- Guides a sliding arm on the end of a welding carriage and locks it by hand, without tools. 1,000 a year.
- Datum: the carriage's middle plane, its flat end face and the arm's axis height.
- The arm is 10 mm square, slides sideways along the end face and has a groove 5.5 mm wide in its outer side. The lock must press on the groove's floor, 46 mm from the middle, and its tip stops the arm at the groove's ends.
- The end face is aluminium and reaches 73 mm from the middle. Behind it the metal is 10 mm thick or more.
- Room: up to 14 mm above the axis. With the arm drawn in, its end fittings begin at 75.7 mm.
- Worst load: 216 N outward on the arm, 103 mm beyond the holder's mouth.
- Spatter, dust, gloves.

The carriage's end face can serve as the fourth side of the guide. The holder is then a block with an open slot 10.2 mm square, milled in one pass, with no deep square hole to broach.

It reaches from 29 to 75 mm, just short of the arm's fittings, and guides the arm over 46 mm. Height is 27 mm, inside the 14 mm allowed above the axis.

With 216 N at 103 mm, the arm presses outward at the mouth with 216 × 149 / 46 = 700 N. The two M3 screws near the mouth then carry about 400 N each, or 80 MPa. Four screws are used, their heads sunk 4 mm.

Outside the slot 8.8 mm of metal remain, and an M5 thread goes through it at 46 mm for a wing screw that gloves can turn. 6061 is light and takes that thread well.

CAD program (build123d, mm):

```python
"""Guide holder."""

from functools import cache
from math import radians, sin, tan
from build123d import *

CLEAR = {2.5: 2.9, 3: 3.4, 4: 4.5, 5: 5.5, 6: 6.6, 8: 8.5}
COUNTERBORE = {3: 6, 4: 7.5, 5: 9.5}
ARM = 10
ARM_PLAY = 0.2
HOLDER_Y, HOLDER_T, HOLDER_H = (29, 75), 19, 27
HOLDER_SCREWS = [(y, z) for y in (34, 70) for z in (-9.3, 9.3)]
WING_Y = 46
WING_D = 5
X = Vector(1, 0, 0)
ON_FLOOR = (Align.CENTER, Align.CENTER, Align.MIN)
CUT = Mode.SUBTRACT


def outline(*corners):
    """A polygon through (x, y) or (x, y, corner radius)."""
    p, turns = [Vector(*c[:2]) for c in corners], []
    for k, corner in enumerate(corners):
        u, v = (p[k - 1] - p[k]).normalized(), (p[(k + 1) % len(p)] - p[k]).normalized()
        r, half = corner[2] if len(corner) > 2 else 0, radians(u.get_angle(v)) / 2
        turns.append([p[k] + u * r / tan(half), p[k] + (u + v).normalized() * r * (1 / sin(half) - 1), p[k] + v * r / tan(half)] if r else [p[k]])
    with BuildSketch(mode=Mode.PRIVATE) as shape:
        with BuildLine():
            for turn, after in zip(turns, turns[1:] + turns[:1]):
                if len(turn) > 1:
                    ThreePointArc(*turn)
                if (after[0] - turn[-1]).length > 1e-6:
                    Line(turn[-1], after[0])
        make_face()
    return shape.sketch


def oblong(x0, x1, y0, y1, r=0):
    return outline((x0, y0, r), (x1, y0, r), (x1, y1, r), (x0, y1, r))


def prism(sketch, start, end, plane=Plane.XY, mode=Mode.ADD):
    extrude(plane.offset(start) * sketch, end - start, dir=plane.z_dir, mode=mode)


def holes(points, way, d, depth, mouth=0):
    """Holes from each point along way; mouth is the diameter of a 90 degree chamfer or countersink."""
    with Locations(*[Plane(origin=p, z_dir=way) for p in points]):
        Cylinder(d / 2, depth, align=ON_FLOOR, mode=CUT)
        if mouth:
            Cone(mouth / 2, d / 2, (mouth - d) / 2, align=ON_FLOOR, mode=CUT)


def counterbored(points, way, d, seat, depth):
    holes(points, way, COUNTERBORE[d], seat)
    holes(points, way, CLEAR[d], depth)


@cache
def make_guide_holder():
    gap = ARM + ARM_PLAY
    with BuildPart() as holder:
        prism(oblong(0, HOLDER_T, *HOLDER_Y), -HOLDER_H / 2, HOLDER_H / 2)
        prism(oblong(0, gap, *HOLDER_Y), -gap / 2, gap / 2, mode=CUT)
        counterbored([(HOLDER_T, y, z) for y, z in HOLDER_SCREWS], -X, 3, 4, HOLDER_T)
        holes([(HOLDER_T, WING_Y, 0)], -X, WING_D, HOLDER_T - gap)
    return holder.part


result = make_guide_holder()
```
